This gear turns the hollow input shaft of a 50:1 reducer in a robot's elbow. Cables pass through its middle. Distances count from the shaft's end face.

- Shaft end: 42 outside, 29 bore, six M3 threads on a 35.5 circle, 4.8 deep.
- Mating pinion: module 1, 36 teeth, 20° pressure angle, 44 mm from the shaft's axis. Its teeth reach from 3 over the shaft to 9 beyond its end.
- A fixed plate stands 14 beyond the end. Screw heads must stay clear of it.
- A tube 26.4 across runs through the bore and must not be touched.
- Speed up to 3,333 rpm, in fluid grease. The joint's 98 N m peak gives 2 N m here.
- 300 pieces a year.

With the axes 44 apart and 36 teeth on the pinion, this wheel has 2 × 44 − 36 = 52 teeth of module 1. The load is small: 2 N m at a radius of 26 is 77 N. Wear at 3,333 rpm decides the material, so it is 16MnCr5, turned, hobbed, case-hardened and ground.

The wheel is 10 wide. The pinion's teeth overlap it by 1 on each side, so a small error along the shaft costs no contact. A recess 42 across and 2 deep fits over the shaft's end and centres the wheel. It leaves 3.75 of rim under the tooth roots. Six 3.4 holes take M3 × 12 screws, which clamp 8 mm and enter the threads by 4.

The bore matches the shaft's 29 and clears the tube by 1.3. The wheel's outer face lies 8 beyond the shaft's end, and 3 mm screw heads still leave 3 to the plate.

The part in CadQuery (millimetres):

```python
"""J4 wheel. z = 0 is its face toward the reducer; the shaft's end face seats at z = 2, and z points away from the shaft."""

import math
import cadquery as cq


def polar(radius, angle):
    return radius * math.cos(math.radians(angle)), radius * math.sin(math.radians(angle))


def spaced(count, first=0):
    return [first + k * 360 / count for k in range(count)]


CLEAR = {3: 3.4}
LEAD_IN = 0.5
WHEEL4 = (1, 52, 10)  # module, teeth, width
BACKLASH = 0.08
HOLLOW_SHAFT = (35, 29, 42, 35.5, -33.5)  # input shaft: diameter behind its end, bore, diameter of its end, bolt circle; the last, the end's place in the reducer, isn't used here


def gear_outline(module, teeth):
    """Involute teeth of 20 degrees, one of them on +x."""
    pitch = module * teeth / 2
    base, root, tip = pitch * math.cos(math.radians(20)), pitch - 1.25 * module, pitch + module

    def involute(a):
        return math.tan(a) - a

    def half(r):  # half the tooth's angle at radius r
        return math.degrees((math.pi * module / 2 - BACKLASH) / (2 * pitch) + involute(math.radians(20)) - involute(math.acos(min(base / r, 1))))

    outline = cq.Workplane("XY").moveTo(*polar(root, -half(root)))
    for a in spaced(teeth):
        outline = (
            outline
            .threePointArc(polar(pitch, a - half(pitch)), polar(tip, a - half(tip)))
            .lineTo(*polar(tip, a + half(tip)))
            .threePointArc(polar(pitch, a + half(pitch)), polar(root, a + half(root)))
            .lineTo(*polar(root, a + 360 / teeth - half(root)))
        )
    return outline.close()


module, teeth, width = WHEEL4
_, bore, pilot, pcd, _ = HOLLOW_SHAFT

# bore, and the pilot recess below with its chamfered mouth
recess = (
    cq.Workplane("XZ")
    .polyline([
        (0, 0),
        (0, width),
        (bore / 2, width),
        (bore / 2, 2),
        (pilot / 2, 2),
        (pilot / 2, LEAD_IN),
        (pilot / 2 + LEAD_IN, 0),
    ])
    .close()
    .revolve(360, (0, 0), (0, 1))
)

holes = cq.Workplane("XY").polarArray(pcd / 2, 0, 360, 6).circle(CLEAR[3] / 2).extrude(width)

result = gear_outline(module, teeth).extrude(width).cut(recess).cut(holes)
```
